The mains power supply of a spin coater lies on the cabinet floor, under the control panel and in front of the spindle. Liquid that leaks past the panel must not drip on it, and it must be walled off from the spindle. Design this guard. Measure from the middle of the supply's rear face, at floor level.

1. Supply: 129 mm wide, 97 mm deep, 30 mm high. Wires enter at its left end, and it needs air.
2. Floor: painted steel, 2 mm thick, with two 4.5 mm holes, 14 mm behind the supply and 45 mm to either side, within reach from below. The paint is left off round these holes.
3. Vent slots in the floor, 91 mm wide over all and centred on the supply, begin 102.5 mm forward. Drips should leave there.
4. Room: 75 mm high, 27 mm to the rear, 79 mm to the right.
5. It carries only its own weight, and must be earthed to the floor.
6. 120 a year, for rooms at 15 to 35 °C.

One folded sheet does both jobs: a foot behind the supply, a wall 58 mm high, and a roof that reaches forward. The foot points to the rear, because the supply stands 1.5 mm in front of the wall.

The roof is 110 mm long and falls 5° to the front, so drips run to its front edge. This edge lies about 10 mm beyond the supply and above the vent slots, which are only 91 mm wide. From a plain edge 156 mm wide, drips from the outer 32.5 mm at either end would miss the slots and land on plain floor in front of the supply. So 10 mm lips are turned up along both sides and across either end of the front. They lead these drips inward to an 84 mm opening, which ends 3.5 mm inside the slots on each side. Neutral-cure silicone sealant closes the 2 mm gaps where the lips meet in the corners.

The side lips begin 30 mm from the roof's rear edge. The hood is slid in from the right, lifted over the floor's side flange, and longer lips would catch on the waste pipe above it. The control panel ends farther forward, so what drips from it still lands between the lips. Over its lips the roof is 156 mm wide and overhangs the supply by 13.5 mm on each side; behind them it overhangs by 10.5 mm.

Sides and front stay open for wires and air. The roof clears the supply by about 18 mm in front and 26 mm behind.

The hood bears no load, so 1.5 mm sheet is ample. Galvanised steel is laser-cut and folded and needs no coating afterwards; its bare zinc also makes the earth contact at the screws, which have serrated washers under their heads and sit where the floor is left bare. Two 5.4 mm holes in the foot take clinched M4 nuts, so that the screws can be driven from below with nothing to hold above.

The model, in FreeCAD:

```python
"""Supply hood. Walls the mains supply off from the spindle, and sheds what drips past the panel into the floor's vents.
The origin lies at the foot of the wall's front face, 1.5 mm behind the supply's rear face; y points to the rear."""

from math import cos, radians, sin, tan
import FreeCAD as App
import Part
from FreeCAD import Vector

UP = Vector(0, 0, 1)
FRONT = Vector(0, -1, 0)
BOTH = (-1, 1)
CLINCH_HOLE = {3: 4.2, 4: 5.4}
SHEET = 1.5  # every inside bend radius is one thickness
HOOD_W = 156
HOOD_H = 58
HOOD_FOOT = 20
HOOD_ROOF = 110
HOOD_FALL = 5
HOOD_LIP = 10
HOOD_LIP_START = 30  # from the roof's rear edge, so that the side lips pass in front of the waste pipe
HOOD_MOUTH = 84  # between the front lips, above the 91 of vent slots
HOOD_HOLES = [(i * 45, 12.5) for i in BOTH]


def holes(places, d, depth):
    return [Part.makeCylinder(d / 2, depth, Vector(*place) - UP * depth) for place in places]


def flange(corner, way, inward, width, leg, t=SHEET, angle=90):
    """A bend and its leg. corner: the middle of the sharp outside edge; way: how the sheet runs up to it; leg: outside length."""
    bend = radians(angle)
    setback = 2 * t * tan(bend / 2)
    across = way.cross(inward) * width
    centre = Vector(*corner) - way * setback + inward * (2 * t) - across * 0.5
    run = (way * cos(bend) + inward * sin(bend)) * (leg - setback)

    def on_bend(radius, a):
        return centre + way * (radius * sin(a)) - inward * (radius * cos(a))

    outer = [on_bend(2 * t, a) for a in (0, bend / 2, bend)]
    inner = [on_bend(t, a) for a in (bend, bend / 2, 0)]
    section = Part.Wire([
        Part.Arc(*outer).toShape(),
        Part.LineSegment(outer[2], outer[2] + run).toShape(),
        Part.LineSegment(outer[2] + run, inner[0] + run).toShape(),
        Part.LineSegment(inner[0] + run, inner[0]).toShape(),
        Part.Arc(*inner).toShape(),
        Part.LineSegment(inner[2], outer[0]).toShape(),
    ])
    return Part.Face(section).extrude(across)


fall = radians(HOOD_FALL)
down_roof = FRONT * cos(fall) - UP * sin(fall)
off_roof = UP * cos(fall) + FRONT * sin(fall)
rear = Vector(0, SHEET, HOOD_H) - off_roof * SHEET  # the underside's rear edge
side = HOOD_W / 2 - 2 * SHEET  # where the bends of the side lips begin

lips = []  # they lead the drips inward to the vents; silicone sealant closes their corners
for i in BOTH:
    out = Vector(i, 0, 0)
    side_middle = rear + out * (HOOD_W / 2) + down_roof * ((HOOD_LIP_START + HOOD_ROOF) / 2)
    front_middle = rear + out * ((HOOD_MOUTH / 2 + side) / 2) + down_roof * (HOOD_ROOF + 2 * SHEET)
    lips.append(flange(side_middle, out, off_roof, HOOD_ROOF - HOOD_LIP_START, HOOD_LIP))
    lips.append(flange(front_middle, down_roof, off_roof, side - HOOD_MOUTH / 2, HOOD_LIP))

hood = Part.makeBox(HOOD_W, HOOD_FOOT - 2 * SHEET, SHEET, Vector(-HOOD_W / 2, 2 * SHEET, 0))
hood = hood.multiFuse([
    flange((0, 0, 0), FRONT, UP, HOOD_W, HOOD_H - 2 * SHEET * tan(radians(45 + HOOD_FALL / 2))),
    flange((0, SHEET, HOOD_H), UP, FRONT, 2 * side, HOOD_ROOF, angle=90 + HOOD_FALL),
    *lips,
]).removeSplitter()
hood = hood.cut(holes([(x, y, SHEET) for x, y in HOOD_HOLES], CLINCH_HOLE[4], SHEET))

result = hood
Part.show(result)
```
